The moving front wall of a round robot vacuum (1.5 kg, 0.22 m/s) senses obstacles. Datum: robot centre at floor level; nose toward −y, z up; mm.

- Slides back 4 and rocks ±0.6°. Chassis stops end its way forward: rear faces at y −16, x ±132 to ±136, z 19 to 40. Chassis ribs, up to z 36, end its way back: at z 32 their front faces lie at y −121.6 (x ±53.1) and −120 (x ±60.9).
- Two springs, 6 across, push it forward with 0.6 to 1.6 N each. Their front ends are at (±57, −126.5, 32). They are already in place when it is lowered from above.
- It rests on a shell ledge at z 64.8, which ends at radius 132.
- A lower strip meets it at z 26, radius 145, with five 2.2 screws from below at radius 139.3: 0, ±35.8 and ±72.4° from the nose. Its sockets there, 4.6 wide, seat the bosses at z 21.
- It moves two sensing forks with 3.3 wide slots at (±46, −130), z 50 to 52.5. The slots run outward and forward, at 28.6° from x.
- It carries a 20.5 cap with an infrared receiver at (0, −133).
- Seen from the front and above; 60,000 a year.

A large, visible shell that takes knocks points to ABS, injection moulded in a polished cavity. The wall is 2.4 mm thick with 1° of draft. At the top it turns inward as a 2 mm flange, whose underside at z 65 hangs just over the shell's ledge.

Screw bosses on the wall would leave sink marks, so the five bosses stand clear of it, each on one 1.4 mm rib. They end at z 36, far below the flange, and so each needs a lifter in the mould.

Ribs near both ends reach behind the chassis stops and keep the springs from pushing the bumper off. The cheeks beside each spring strike the chassis ribs after 4 mm. As the springs are there first, each spring seat ends in a ramp that presses its spring back while the bumper comes down.

Two pointed blades, 3 mm across the slot and 1.2 mm along it, hang from the flange into the forks' slots. At the nose a raised seat locates the cap, with an opening beneath for the receiver's plug.

A polished face hides ribs of about 60% of its wall at most, which is 1.2 mm under the 2 mm flange. Round pins would be 3.3 mm thick there and leave sink marks, and so would stop ribs and spring seats of 1.8 to 2 mm. So the blades and those ribs are 1.2 mm thick at the flange. The ribs are up to 43 mm deep, and 0.6° of draft would leave their feet only 0.3 to 0.4 mm thick; with 0.25° these are 0.8 to 0.9 mm. With less draft, their faces toward the chassis and the springs would come about 0.2 mm too close, so these are set back by as much; otherwise only 3.5 of the 4 mm of travel would remain.

The part in build123d (millimetres):

```python
"""Bumper."""

from functools import cache
from math import cos, radians, sin, tan
from build123d import *

LEFT, RIGHT = SIDES = (1, -1)
SKIN = 2.4
WALL = 2
RIB = 1.4
FIN_T, FIN_DRAFT = 1.2, 0.25  # what hangs from the flange: 60% of its thickness, so that no sink marks show
DRAFT, SKIN_DRAFT = 0.6, 1
PILOT_D = 2.15
SMALL_PILOT_D = 1.8
SMALL_BOSS_D = 4.4
SEAM_ANGLE = 135
BUMPER_R = 145
LEDGE_Z = 16.5
SEAM_Z = 26
RIM_Z = 67
TOP_Z = 72
END_X = 127
BUMPER_END_Y = -5
END_SLANT = 24
FLANGE_R = 130
STRIP_SCREW_R, STRIP_SCREW_ANGLES, STRIP_SEAT_Z = 139.3, (-72.4, -35.8, 0, 35.8, 72.4), 19
NOSE_Y, NOSE_D, NOSE_Z, SCOOP_R = -133, 20.5, 66.1, 21
STOP_X, STOP_Y, RAMP_Z, CHEEK_L = 132.6, -16, 22, {-1: 1.2, 1: 2.8}  # the inner cheek of a spring's seat is short, to clear the shell
STRIP_BOSS_Z = 36
BUMPER_SPRING_X = 57
BUMPER_SPRING_Y1 = -126.5
BUMPER_SPRING_Z = 32
BUMPER_SPRING_D = 6
FINGER_AT = (46, -130)
PADDLE_Z = 50
FINGER_D = 3
FINGER_TURN = 28.6  # of the forks' slots, from x


def both(points):
    return [(side * x, y) for side in SIDES for x, y in points]


def polar(r, angle, centre=(0, 0)):
    return centre[0] + r * cos(radians(angle)), centre[1] + r * sin(radians(angle))


def lean(height, draft=DRAFT):
    return height * tan(radians(draft))


def poly(*corners):
    """A polygon; a third number at a corner is its radius."""
    points = [c[:2] for c in corners]
    if sum(a[0] * b[1] - a[1] * b[0] for a, b in zip(points, points[1:] + points[:1])) < 0:
        points.reverse()
    with BuildSketch() as sketch:
        Polygon(*points, align=None)
        for x, y, radius in (c for c in corners if len(c) > 2 and c[2]):
            fillet(sketch.vertices().sort_by_distance((x, y, 0))[0], radius)
    return sketch.sketch


def mirrored(*corners):
    """A polygon that is symmetric about the y axis, from its +x half."""
    return poly(*corners, *[(-c[0], *c[1:]) for c in reversed(corners)])


def rect(x0, x1, y0, y1, r=0):
    return poly((x0, y0, r), (x1, y0, r), (x1, y1, r), (x0, y1, r))


def discs(points, d):
    with BuildSketch() as sketch:
        with Locations(*points):
            Circle(d / 2)
    return sketch.sketch


def disc(d, x=0, y=0):
    return discs([(x, y)], d)


def joined(outlines):
    with BuildSketch() as sketch:
        for outline in outlines:
            add(outline)
    return sketch.sketch


def twin(outline):
    """An outline and its mirror image on the robot's other side."""
    with BuildSketch() as sketch:
        add(outline)
        mirror(about=Plane.YZ)
    return sketch.sketch


def prism(outline, z0, z1, draft=DRAFT, on=Plane.XY):
    """The outline at z0, extruded to z1 and narrowing by the draft, on one plane or on each of a list."""
    way, solids = Vector(0, 0, z1 - z0), []
    for face in outline.faces():
        solid = Solid.extrude(face.moved(Location((0, 0, z0))), way)
        if draft:
            sides = [f for f in solid.faces() if abs(f.normal_at().Z) < 0.01]
            solid = solid.draft(sides, Plane((0, 0, z0), z_dir=way), draft)
        solids += [solid.moved(plane.location) for plane in (on if isinstance(on, list) else [on])]
    return solids


def pad(outline, z0, z1, draft=DRAFT, on=Plane.XY):
    add(prism(outline, z0, z1, draft, on))


def pocket(outline, z0, z1, draft=DRAFT, on=Plane.XY):
    add(prism(outline, z0, z1, draft, on), mode=Mode.SUBTRACT)


def trim(outline, z0, z1, draft=DRAFT, on=Plane.XY):
    add(prism(outline, z0, z1, draft, on), mode=Mode.INTERSECT)


def turned(*profile, at=((0, 0),), mode=Mode.ADD):
    """A profile of (r, z) corners, revolved about upright axes."""
    solid = Solid.revolve(poly(*profile).face().moved(Plane.XZ.location), 360, Axis.Z).rotate(Axis.Z, SEAM_ANGLE)
    add([solid.moved(Location((x, y, 0))) for x, y in at], mode=mode)


def pilots(points, z0, z1, d=PILOT_D, mode=Mode.SUBTRACT):
    """Cored holes for screws and pins, with a lead-in at z0; deep ones narrow by the draft."""
    way, depth = 1 if z1 > z0 else -1, abs(z1 - z0)
    turned((0, z0), (d / 2 + 0.3, z0), (d / 2, z0 + 0.3 * way), (d / 2 - lean(depth) * (depth > 6.5), z1), (0, z1), at=points, mode=mode)


def rim_frame(angle):
    """The robot's axes, turned about z."""
    return Plane.XY.rotated((0, 0, angle))


def behind(end_y):
    """All that lies behind the slanted ends of the bumper or the shell."""
    y = lambda x: end_y + lean(x - END_X, END_SLANT)
    return mirrored((115, y(115)), (160, y(160)), (160, 160))


def strip_boss_frames():
    """At the bumper's screw bosses: y points inward."""
    return [rim_frame(angle) for angle in STRIP_SCREW_ANGLES]


STRIP_SCREWS = [polar(STRIP_SCREW_R, a - 90) for a in STRIP_SCREW_ANGLES]


def bumper_r(z, inward=0):
    return BUMPER_R - inward - lean(z - SEAM_Z, SKIN_DRAFT)


@cache
def make_bumper():
    flange_z = RIM_Z - WALL
    with BuildPart() as bumper:
        turned((FLANGE_R, RIM_Z, 0.8), (bumper_r(RIM_Z), RIM_Z, 1.6), (BUMPER_R, SEAM_Z), (BUMPER_R - SKIN, SEAM_Z), (bumper_r(flange_z, SKIN), flange_z, 0.5), (FLANGE_R, flange_z))
        pocket(behind(BUMPER_END_Y), TOP_Z, SEAM_Z - 1)
        turned((0, NOSE_Z), (NOSE_D / 2 + 1, NOSE_Z), (SCOOP_R, RIM_Z), (SCOOP_R, TOP_Z), (0, TOP_Z), at=[(0, NOSE_Y)], mode=Mode.SUBTRACT)
        pad(disc(NOSE_D, 0, NOSE_Y) & disc(2 * FLANGE_R + 4), flange_z, NOSE_Z, 0)
        pad(disc(NOSE_D - 2.8, 0, NOSE_Y), NOSE_Z, NOSE_Z + 1, 3)  # seat of the cap and the receiver
        pocket(rect(-4.6, 4.6, NOSE_Y + 1, NOSE_Y + 6.2, 0.5), flange_z, NOSE_Z + 1, 0)  # the receiver's plug passes here

        # short cored screw bosses on thin ribs, stop ribs, spring seats and the blades for the forks
        pad(discs(STRIP_SCREWS, SMALL_BOSS_D + 0.2), STRIP_BOSS_Z, STRIP_SEAT_Z + WALL)
        pad(rect(-RIB / 2, RIB / 2, -BUMPER_R + 1.4, -STRIP_SCREW_R), STRIP_BOSS_Z, SEAM_Z, on=strip_boss_frames())
        pilots(STRIP_SCREWS, STRIP_SEAT_Z + WALL, STRIP_BOSS_Z - 1.2, SMALL_PILOT_D)
        set_back = lean(flange_z - SEAM_Z - 1) - lean(flange_z - SEAM_Z - 1, FIN_DRAFT)  # keeps the ribs' feet clear of the chassis, despite their small draft
        face_y = STOP_Y - lean(flange_z - LEDGE_Z - WALL) + set_back
        pad(twin(rect(STOP_X - 0.3 + set_back, BUMPER_R - 2.2, face_y, face_y + FIN_T)), flange_z, SEAM_Z + 1, FIN_DRAFT)
        rib = lambda x, y: rect(x - FIN_T / 2, x + FIN_T / 2, -((BUMPER_R - 1.3) ** 2 - x ** 2) ** 0.5, y)
        pad(twin(joined(rib(BUMPER_SPRING_X + way * (BUMPER_SPRING_D / 2 + 0.9), BUMPER_SPRING_Y1 + length - set_back) for way, length in CHEEK_L.items())), flange_z, SEAM_Z + 2, FIN_DRAFT)
        pad(twin(rib(BUMPER_SPRING_X, BUMPER_SPRING_Y1 + 2)), flange_z, BUMPER_SPRING_Z + BUMPER_SPRING_D / 2 + 0.2, FIN_DRAFT)
        with BuildPart():  # the seat ends in a ramp, which pushes the spring back as the bumper is lowered
            seat_y, foot_z, back_y = BUMPER_SPRING_Y1 + lean(flange_z - BUMPER_SPRING_Z - BUMPER_SPRING_D / 2, FIN_DRAFT), BUMPER_SPRING_Z - BUMPER_SPRING_D / 2, BUMPER_SPRING_Y1 - 3.9
            pad(twin(rect(BUMPER_SPRING_X - 0.58, BUMPER_SPRING_X + 0.58, back_y - 1.2, seat_y)), flange_z, RAMP_Z, FIN_DRAFT)
            ramp = poly((back_y - 1, flange_z), (back_y - 1, SEAM_Z), (back_y, SEAM_Z), (back_y + 0.1, RAMP_Z), (back_y + 0.9, RAMP_Z), (BUMPER_SPRING_Y1, foot_z), (seat_y + 1, foot_z), (seat_y + 1, flange_z))
            trim(ramp, -BUMPER_R, BUMPER_R, 0, on=Plane.YZ)
        for side in SIDES:
            with BuildPart():  # a pointed pin, cut down to a blade that stands across its fork's slot
                x, y = side * FINGER_AT[0], FINGER_AT[1]
                turned((0, flange_z), (FINGER_D / 2 + 0.15, flange_z), (FINGER_D / 2, PADDLE_Z - 1), (FINGER_D / 2 - 0.9, PADDLE_Z - 3), (0, PADDLE_Z - 3), at=[(x, y)])
                trim(rect(-FIN_T / 2, FIN_T / 2, -FINGER_D, FINGER_D), flange_z, PADDLE_Z - 4, FIN_DRAFT, on=Plane(Pos(x, y) * Rot(Z=-side * FINGER_TURN)))
    return bumper.part


result = make_bumper()
```
